We need a shelf for two electronics cases in a dry bay of an uncrewed boat, 30 a year. Datum: the shelf's middle. Each case is 280 mm wide and 380 long, weighs about 4 kg, and is centred 155 mm to port or starboard. Its four lugs take M6 screws from above, on a pattern 196 mm across the boat by 406 along it. Two upright plywood supports, 9 mm thick, run fore and aft 110 mm off the centreline. Each has two tongues, 60 mm long and 8 high, centred 110 mm ahead of and behind the datum. The hull leaves 700 mm of width and 740 of length here. Slamming reaches about 5 g, and the boat may roll right over. Keep it light, since the boat is heavy already.

At 5 g a case pulls with about 200 N, half of it on the outer lugs, 143 mm outboard of the support. That is 14 N m across a shelf with plenty of width, so 9 mm sealed plywood is enough, and it can lose a good deal of area.

I make it 600 x 450 mm, which carries both cases to their edges. Three windows of 120 x 240 mm, one in the middle and one under each case, remove 32 per cent of the sheet. Beside an outer window 210 mm of width remains, and the stress there is about 4 MPa.

Four mortises of 9.2 x 74 mm take the supports' tongues. Their extra length clears the round corners that a router leaves, and adhesive fills the rest, so the shelf also stays put upside down. Eight 7.5 mm holes take M6 tee nuts from below, so a case can be changed with one tool from above.

The part in FreeCAD (millimetres):

```python
"""Equipment shelf."""

import FreeCAD as App
import Part
from FreeCAD import Vector

PLY = 9
CUTTER_R = 3.5
LOW_TRANSIT = (155, 1350)
TEE_D = 7.5  # barrel of an M6 tee nut
STRINGER_X, TENON = 110, 60
SHELF = (600, 450)
CASE_LUGS = (196, 406)


def grid(size, x=0, y=0):
    """The corners of a rectangle about x, y."""
    return [(x + i * size[0] / 2, y + j * size[1] / 2) for i, j in ((-1, -1), (1, -1), (1, 1), (-1, 1))]


def both(points):
    """Each point to port and to starboard."""
    return [(side * p[0], *p[1:]) for side in (1, -1) for p in points]


def rounded_box(size, radius, height, x=0, y=0):
    """A box about x, y with its upright edges rounded."""
    box = Part.makeBox(size[0], size[1], height, Vector(x - size[0] / 2, y - size[1] / 2, 0))
    return box.makeFillet(radius, [e for e in box.Edges if e.BoundBox.ZLength > height / 2])


TENON_PITCH, MORTISE = 220, (PLY + 0.2, TENON + 4 * CUTTER_R)
CASE_BOLTS = both(grid(CASE_LUGS, LOW_TRANSIT[0]))
size = SHELF
thickness = PLY
radius = 20
holes = [(TEE_D, CASE_BOLTS)]
slots = [(MORTISE, grid((2 * STRINGER_X, TENON_PITCH))), ((120, 240), [(0, 0)]), ((120, 240), both([(205, 0)]))]

part = rounded_box(size, radius, thickness)
for d, places in holes:
    for x, y in places:
        part = part.cut(Part.makeCylinder(d / 2, thickness, Vector(x, y, 0)))
for window, places in slots:
    for x, y in places:
        part = part.cut(rounded_box(window, CUTTER_R, thickness, x, y))

result = part
Part.show(result)
```
